Visitors push this see-through flap inward with both hands to reach a lit mist chamber. Datum is the knee where the kiosk's upright front meets its 19° slope; y runs inward and z up. The opening is 298 wide at the pin and 297 at the front, with its ceiling at z = 60. The flap swings 100° about a 4 mm pin at y = 24, z = 48.3. It is carried by a metal hinge plate that lies parallel to the slope, 7 outward from the pin's axis, with M3 threads at x = 0 and ±110, 13 down the slope from the pin. An 8 mm roller hangs at y = 1, z = -66. At x = 50 a 1.4 mm spring leg leaves the pin toward the rear, rising 31°. No finger may get in above the pin at any angle. It meets cleaning cloths and the mist, which is water with benzalkonium chloride, and 200 are made a year.

Smoked acrylic 3 mm thick shows the light inside and needs only a laser, a hot-bending form and an annealing oven. It stands this mist, but alcohol crazes it, soonest at cut edges and bends. So it is annealed after bending, and the cleaning cloths must be free of alcohol. The flap is 295 wide, which leaves at least 1 mm at each side. It bends at the knee with a 20 mm inside radius, and its foot at z = -61 ends 1 mm above the roller.

The top edge settles finger safety. If it stopped level with the pin, an open flap would leave 60 − 50.3 = 9.7 mm over the bare pin. So the sheet is rolled on round the pin through 160°, with an outside radius of 10. The slit is then 60 − 48.3 − 10 = 1.7 mm, and it stays under 2 mm through the whole swing, except at the notch described next.

A notch 5.5 wide in the last 70° of the roll lets the spring's leg through when the flap is shut. As the flap opens, the notch passes over the pin and leaves up to 9.7 mm of height there. Only its width keeps fingers out, and 5.5 is just under the 5.6 mm of a small child's test finger, so it must not be cut wider. The screw holes are 3.8 for M3, since acrylic grows about 0.2 mm over 110 mm in 30 K.

The model, in CadQuery:

```python
"""Hand cover. Smoked acrylic, bent hot to follow the knee, which is its origin. Its top is rolled round the pin, so that the slit under the frame never opens to a finger."""

import math
import cadquery as cq


def sin(degrees):
    return math.sin(math.radians(degrees))


def cos(degrees):
    return math.cos(math.radians(degrees))


LINER = 1
M3_HOLE = 3.4
LEAN = 19
EAR_R = 6
HAND_W = 298
HAND_PIN_S = 53.5  # up the slope
COVER_T, COVER_R, COVER_FOOT, COVER_SCREWS = 3, 20, -61, [(x, -13) for x in (-110, 0, 110)]
COVER_ROLL, COVER_NOTCH = 160, (5.5, 70)  # degrees round the pin; the notch for the spring's leg: its width and degrees
COIL_X = 50
SLOPE = cq.Plane((0, 0, 0), (1, 0, 0), (0, -cos(LEAN), sin(LEAN)))  # through the knee: y up the slope, z out of the cabinet


def shifted(points, by):
    return [(x + by[0], y + by[1]) for x, y in points]


def on_slope(up, out):
    """A point of the section, from its distances up the slope and out of the cabinet."""
    return up * sin(LEAN) - out * cos(LEAN), up * cos(LEAN) + out * sin(LEAN)


half, radius, (notch, notched) = HAND_W / 2 - 1.5, EAR_R + LINER, COVER_NOTCH


def round_pin(r, degrees):
    """A point of the section at radius r from the pin's axis, turned from the slope's normal over the top."""
    return on_slope(HAND_PIN_S + r * sin(degrees), r * cos(degrees) - radius)


knee = COVER_R * math.tan(math.radians(LEAN / 2))  # from the corner to where the bend starts
outer = radius + COVER_T

cover = (
    cq.Workplane("YZ")
    .moveTo(0, COVER_FOOT)
    .lineTo(0, -knee)
    .tangentArcPoint(on_slope(knee, 0), relative=False)
    .lineTo(*round_pin(radius, 0))
    .threePointArc(round_pin(radius, COVER_ROLL / 2), round_pin(radius, COVER_ROLL))
    .lineTo(*round_pin(outer, COVER_ROLL))
    .threePointArc(round_pin(outer, COVER_ROLL / 2), round_pin(outer, 0))
    .lineTo(*on_slope(knee, COVER_T))
    .tangentArcPoint((-COVER_T, -knee), relative=False)
    .lineTo(-COVER_T, COVER_FOOT)
    .close()
    .extrude(half, both=True)
)

# the notch, open at the roll's end
leg = (
    cq.Workplane("YZ", origin=(COIL_X, 0, 0))
    .polyline([round_pin(0, 0), round_pin(2 * outer, COVER_ROLL - notched), round_pin(2 * outer, COVER_ROLL + 10)])
    .close()
    .extrude(notch / 2, both=True)
)

screws = (
    cq.Workplane(SLOPE)
    .pushPoints(shifted(COVER_SCREWS, (0, HAND_PIN_S)))
    .circle((M3_HOLE + 0.4) / 2)  # wide, so that the acrylic can grow
    .extrude(4, both=True)
)

result = cover.cut(leg).cut(screws)
```
